A 40 × 20 mm steel post rises from the upper bay of a delivery robot and helps carry the head and the top tray, 70 N at most. Right under it lies the navigation computer, which has to leave rearward without the post coming off. Design the piece between post and bay floor.

Datum: the post's axis, on the bay floor; x across, y rearward.
- The post's foot is 85.5 mm up, level with the shell's top edge.
- Computer: x = ±67, 36 mm high, with plugs out to ±100. Two of its screws, at x = ±55, y = −1, are driven from above.
- The rear hatch is 174 mm wide in the clear.
- Two cables with their plugs run down inside the post and need a 24 × 15 mm passage.
- Rear wall: y = 13.8.

The bay floor is 2.5 mm aluminium and takes pressed-in nuts. The post comes with a welded rack, so expect a millimetre of error. 300 a year.

The computer must slide out beneath the post, so the post stands on a bridge. I fold a hat section from 3 mm mild steel, 30 mm wide and 85.5 mm high, and weld the post to its top.

The legs' inner faces are at x = ±109. That clears the plugs and leaves the hatch's whole width free. The feet reach x = ±134, with one M4 screw in each. Holes of 5.5 mm would let the rack shift only 0.75 mm each way, a quarter of a millimetre short of the error expected. So they are 7 mm, with 12 × 1.6 mm washers under M4 × 10 screws; that gives 1.5 mm each way.

The strip is centred 4 mm ahead of the post. Its rear edge then lies 1 mm behind the post and nearly 3 mm from the wall. A 24 × 15 mm slot under the post passes the cables. Two 8 mm holes let a driver reach the computer's screws.

Beside the post, 20 mm from its axis, 70 N bends the top with at most 35 × 90 = 3.2 N m. That is 3,200 / (30 × 3² / 6) = 71 MPa, well below yield.

The model, in CadQuery:

```python
"""Post stand. Bridges the computer and carries the post, so that the computer slides out beneath it. The origin lies on the bay floor, 4 mm ahead of the post's axis."""

import cadquery as cq

WIDE_HOLE = 7  # an M4 screw floats 1.5 mm each way under a 12 x 1.6 mm washer
SIDES = (1, -1)
SHELL_Z = 105
DECK_Z = 360
PLATE_T = 4
PLATE_Z = SHELL_Z + PLATE_T
UPRIGHT_L = 160
SUPPORT_T = 2.5
STAND_T, STAND_W, STAND_Y, STAND_HALF, STAND_FOOT, STAND_SCREW_X = 3, 30, 246, 112, 22, 125
SUPPORT_Z = PLATE_Z + UPRIGHT_L
SUPPORT_TOP = SUPPORT_Z + SUPPORT_T
COMPUTER_Y = 202
COMPUTER_HOLES = (110, 94)
DECK_T = 1.5
STRIP_T = 1.5
LAND_Z = DECK_Z - DECK_T - STRIP_T  # top edge of the shell, level with the post's foot
POST_Y = 250
DUCT = (24, 15)


def hat(half, foot, height, t, width):
    """Folded hat standing on its two feet; half and height are outside sizes, t is also the inside radius."""
    face = [(half + foot, t), (half, t), (half, height), (-half, height), (-half, t), (-half - foot, t)]
    back = [(-half - foot, 0), (-half + t, 0), (-half + t, height - t), (half - t, height - t), (half - t, 0), (half + foot, 0)]
    return (
        cq.Workplane("XZ")
        .polyline(face + back)
        .close()
        .extrude(width / 2, both=True)
        .edges("|Y and (not (<X or >X or <Z or >Z))")
        .fillet(t)
        .edges("|Y and (<Z or >Z) and (not (<X or >X))")
        .fillet(2 * t)
    )


STAND_SCREWS = [(s * STAND_SCREW_X, 0) for s in SIDES]

high = LAND_Z - SUPPORT_TOP
stand = (
    hat(STAND_HALF, STAND_FOOT, high, STAND_T, STAND_W)
    .copyWorkplane(cq.Workplane("XY"))
    .pushPoints(STAND_SCREWS)
    .circle(WIDE_HOLE / 2)
    .cutBlind(STAND_T)
    .pushPoints([(0, POST_Y - STAND_Y)])
    .slot2D(*DUCT)
    .cutBlind(high)
    .pushPoints([(s * COMPUTER_HOLES[0] / 2, COMPUTER_Y + COMPUTER_HOLES[1] / 2 - STAND_Y) for s in SIDES])
    .circle(8 / 2)
    .cutBlind(high)  # the driver goes through these
)

result = stand
```
